This part closes the top of a gripper's housing over the opening through which its drive wedge is fitted. Measure from the middle of the housing's cover seat, Z up.

The recess is 108.4 long between shoulders and 60 wide, and its shoulders end at Z 5.5; nothing may stand above them. A ridge 30.4 wide runs the whole length at Z 2.5. In the middle it widens to 56.2 across, over a length of 20.4. All its corners in plan have a radius of 5.5, also the inside ones, where it meets the shoulders and where it widens. The opening in it is a cross, 57 x 20 and 10.1 x 45.8. A rubber gasket, 3 wide and 1.5 thick, surrounds the opening. The wedge rises to Z 2.1.

The housing offers M6 threads on 45 x 45 and two 3 mm dowels, 3 proud, at (32, -24) and (-32, 24). Wrist screws with 10 mm heads must pass on 82 x 45.

It meets coolant and grit outside and 0.5 bar inside. Quantity: 800 a year.

Only 5.5 mm is available, and the ridge takes nearly half of it. The cover is therefore 304 stainless: stiff where it is thin, and safe in coolant without a coating. It is laser cut from plate, then milled on both faces.

The underside is relieved by 2.6, which clears the ridge by 0.1 and leaves 2.9. The cover bears on the seats, so the gasket's squeeze doesn't depend on screw torque. A groove 1.1 deep gives the gasket 1.2 of height in all, a squeeze of 20 per cent, with 1.8 of steel above it.

Low-head M6 screws, 4 high, sit in counterbores 4.3 deep. A standard 6 mm head would stand proud. This leaves 1.2 under each head, the thinnest loaded place.

Blind holes of 3.05 slip over the dowels and shut them in. Four 10.5 holes let the wrist screws through. At 108 long, the cover has 0.2 at each shoulder.

CAD program (FreeCAD, mm):

```python
"""Top cover."""

import FreeCAD as App
import Part
from FreeCAD import Vector
from math import hypot, radians, tan

M6_CLEAR = 6.6
DRILL_POINT = 140
EDGE_BREAK = 0.3
BODY_L = 125
BODY_W = 60
TOP_CHAMFER = 0.5
MOUNT_PITCH = (82, 45)
MOUNT_CBORE_D = 10.5
COVER_L, COVER_T, COVER_GAP, SEAM_CHAMFER = 108, 5.5, 0.2, 0.2
COVER_SCREW_PITCH = (45, 45)
COVER_CBORE_D, COVER_CBORE = 10.5, 4.3
DOWEL_PROUD = 3
DOWEL_SLIP_D, DOWEL_ROOM = 3.05, 0.8  # the dowels stand in H7 holes, shut in by the cover
DOWELS = [(32, -24), (-32, 24)]
WINDOW = (57, 20)
WINDOW_R = 5.5
WING_SLOT_L, WING_SLOT_R = 45.8, 4.2  # across the well, for the wedge's wings
RIDGE_H, RIDGE_RIM, RIDGE_R, RIDGE_GAP = 2.5, 5.2, 5.5, 0.1  # the guide's roof and the well's rim rise into the cover
COVER_POCKET_DEPTH = RIDGE_H + RIDGE_GAP
GASKET_LIP, GASKET_GROOVE_W, GASKET_GROOVE_DEPTH, GASKET_GROOVE_R = 0.4, 4.6, 1.1, 2
WING_W = 10
WING_PLAY = 0.05  # a side, as milled; the slots are not lapped, and their hard coat takes 0.02 of it


def grid(pitch):
    """The four corners of a centred hole pattern."""
    return [(sx * pitch[0] / 2, sy * pitch[1] / 2) for sx, sy in ((-1, -1), (1, -1), (1, 1), (-1, 1))]


def upright_edges(solid):
    """The edges along Z, those nearest the Z axis first."""
    edges = [e for e in solid.Edges if e.BoundBox.ZLength > 0.1]
    return sorted(edges, key=lambda e: hypot(e.CenterOfMass.x, e.CenterOfMass.y))


def rounded_block(length, width, radius, height, y=0):
    """A block on z = 0 with rounded upright edges, centred on (0, y)."""
    block = Part.makeBox(length, width, height, Vector(-length / 2, y - width / 2, 0))
    return block.makeFillet(radius, upright_edges(block))


def well(height, grow=0):
    return rounded_block(WINDOW[0] + 2 * grow, WINDOW[1] + 2 * grow, WINDOW_R + grow, height)


def wing_slot(height, grow=0):
    return rounded_block(WING_W + 2 * (WING_PLAY + grow), WING_SLOT_L + 2 * grow, WING_SLOT_R + grow, height)


def window(height, grow=0):
    return well(height, grow).fuse(wing_slot(height, grow)).removeSplitter()


def seat(side, height, grow=0):
    """Where the top cover bears, behind the ridge (1) or before it (-1)."""
    block = rounded_block(COVER_L + 2 * (COVER_GAP + grow), BODY_W / 2 + 2 * grow, RIDGE_R + grow, height,
                          side * (WINDOW[1] / 2 + RIDGE_RIM + BODY_W / 4))
    block = block.cut(rounded_block(WING_W + 2 * (RIDGE_RIM - grow), WING_SLOT_L + 2 * (RIDGE_RIM - grow),
                                    RIDGE_R - grow, height))
    return block.makeFillet(RIDGE_R + grow, upright_edges(block)[:2])


def point_length(d):
    return d / 2 / tan(radians(DRILL_POINT / 2))


def drilled(d, depth, mouth):
    """The room of a hole that runs up from z = 0, with a chamfered mouth and the drill's point."""
    room = Part.makeCylinder(d / 2, depth - mouth, Vector(0, 0, mouth))
    return room.multiFuse([
        Part.makeCone(d / 2 + mouth, d / 2, mouth),
        Part.makeCone(d / 2, 0, point_length(d), Vector(0, 0, depth)),
    ]).removeSplitter()


cover = Part.makeBox(COVER_L, BODY_W, COVER_T, Vector(-COVER_L / 2, -BODY_W / 2, 0))
cover = cover.makeChamfer(TOP_CHAMFER, [e for e in cover.Edges
                                        if e.BoundBox.ZMin > COVER_T - 0.01 and e.BoundBox.XLength > 1])
cover = cover.makeChamfer(SEAM_CHAMFER, [e for e in cover.Edges
                                         if e.BoundBox.ZMin > COVER_T - 0.01 and e.BoundBox.XLength < 0.01])
cover = cover.makeChamfer(SEAM_CHAMFER, [e for e in cover.Edges if e.BoundBox.ZMax < 0.01])

for x, y in grid(MOUNT_PITCH):
    cover = cover.cut(Part.makeCylinder(MOUNT_CBORE_D / 2, COVER_T + 2, Vector(x, y, -1)))
for x, y in grid(COVER_SCREW_PITCH):
    cover = cover.cut(Part.makeCylinder(M6_CLEAR / 2, COVER_T + 2, Vector(x, y, -1)))
    cover = cover.cut(Part.makeCylinder(COVER_CBORE_D / 2, COVER_CBORE + 1, Vector(x, y, COVER_T - COVER_CBORE)))

# Room for the housing's ridge, gasket groove and dowel holes
pocket = Part.makeBox(BODY_L, BODY_W, COVER_POCKET_DEPTH, Vector(-BODY_L / 2, -BODY_W / 2, 0))
for side in (1, -1):
    pocket = pocket.cut(seat(side, COVER_POCKET_DEPTH, -COVER_GAP))
cover = cover.cut(pocket)

groove = window(GASKET_GROOVE_DEPTH, GASKET_LIP + GASKET_GROOVE_W).cut(window(GASKET_GROOVE_DEPTH, GASKET_LIP))
groove = groove.makeFillet(GASKET_GROOVE_R, upright_edges(groove)[:4])
cover = cover.cut(groove.translated(Vector(0, 0, COVER_POCKET_DEPTH)))

for x, y in DOWELS:
    cover = cover.cut(drilled(DOWEL_SLIP_D, DOWEL_PROUD + DOWEL_ROOM, EDGE_BREAK).translated(Vector(x, y, 0)))

result = cover.removeSplitter()
Part.show(result)
```
